Water at 0.2 bar passes through this fitting between a latex balloon and a hose, in a robot that takes two of them, so six a year. It goes through a 10.4 mm hole in a 2.5 mm plastic floor; on the balloon's side the hole lies in a recess 2 mm deep, 16.3 mm across, with two flats 13.3 mm apart. The balloon's neck, 0.4 mm thick, is tied on with twine, and from the other side comes a hose elbow with an M5 x 0.8 thread 4 mm long and a 5 x 1 mm O-ring under its hexagon.

Two threads and a face for an O-ring call for a turned part. Acetal cuts cleanly and doesn't corrode in water.

The balloon's neck stretches over a 12 mm bead, eased by a 2 mm taper, on to a 10 mm neck. The twine lies in the 4 mm between bead and flange and can't slip off. Since the balloon itself holds the water, the joint with the floor needn't seal.

Below the 16 mm flange an M10 x 1 thread takes a thin nut. A relief 2 mm long lets the thread start inside the 2.5 mm floor, so the nut can tighten fully. Two flats, 13 mm apart, are milled on the flange and keep the spigot from turning as nut and elbow are screwed up.

The M5 port is tapped 6 mm deep for the elbow's 4 mm, and the end face, 8.5 mm across, covers the O-ring. A 3 mm bore continues to the balloon.

CAD program (CadQuery, mm):

```python
"""Spigot. Carries the balloon's neck and leads its water through the plastic floor; M10 x 1 outside, M5 port for the elbow, and two flats against turning."""

import math
import cadquery as cq

SPIGOT_D = 10
SPIGOT_RELIEF = 2
SPIGOT_FLANGE_D, SPIGOT_FLANGE_T, SPIGOT_FLATS = 16, 2, 13
SPIGOT_NECK_D, SPIGOT_NECK_TO, SPIGOT_BEAD_D, SPIGOT_LEAD, SPIGOT_TOP = 10, 6, 12, 2, 9
SPIGOT_STEM_D, SPIGOT_L, SPIGOT_BORE = 8.5, 7, 3
SPIGOT_THREAD_TO = SPIGOT_L - (SPIGOT_D - SPIGOT_STEM_D) / 2
ELBOW_THREAD = 5
ELBOW_TAP = 6
ELBOW_DRILL = 4.2
ELBOW_DRILLED = 9

SPIGOT_PROFILE = [  # (radius, z), from the balloon's end
    (SPIGOT_NECK_D / 2, SPIGOT_TOP), (SPIGOT_BEAD_D / 2, SPIGOT_TOP - SPIGOT_LEAD), (SPIGOT_BEAD_D / 2, SPIGOT_NECK_TO), (SPIGOT_NECK_D / 2, SPIGOT_NECK_TO),
    (SPIGOT_NECK_D / 2, SPIGOT_FLANGE_T), (SPIGOT_FLANGE_D / 2, SPIGOT_FLANGE_T), (SPIGOT_FLANGE_D / 2, 0), (SPIGOT_STEM_D / 2, 0),
    (SPIGOT_STEM_D / 2, -SPIGOT_RELIEF), (SPIGOT_D / 2, -SPIGOT_RELIEF), (SPIGOT_D / 2, -SPIGOT_THREAD_TO),
    (SPIGOT_STEM_D / 2, -SPIGOT_L)]

point = (ELBOW_DRILL - SPIGOT_BORE) / 2 / math.tan(math.radians(59))
spigot = (
    cq.Workplane("XZ")
    .polyline([*SPIGOT_PROFILE, (ELBOW_THREAD / 2, -SPIGOT_L), (ELBOW_THREAD / 2, ELBOW_TAP - SPIGOT_L), (ELBOW_DRILL / 2, ELBOW_TAP - SPIGOT_L),
               (ELBOW_DRILL / 2, ELBOW_DRILLED - SPIGOT_L), (SPIGOT_BORE / 2, ELBOW_DRILLED + point - SPIGOT_L), (SPIGOT_BORE / 2, SPIGOT_TOP)])
    .close()
    .revolve(360, (0, 0, 0), (0, 1, 0))
    .intersect(cq.Workplane("XY").box(2 * SPIGOT_FLANGE_D, SPIGOT_FLATS, 4 * SPIGOT_TOP))
)

result = spigot
```
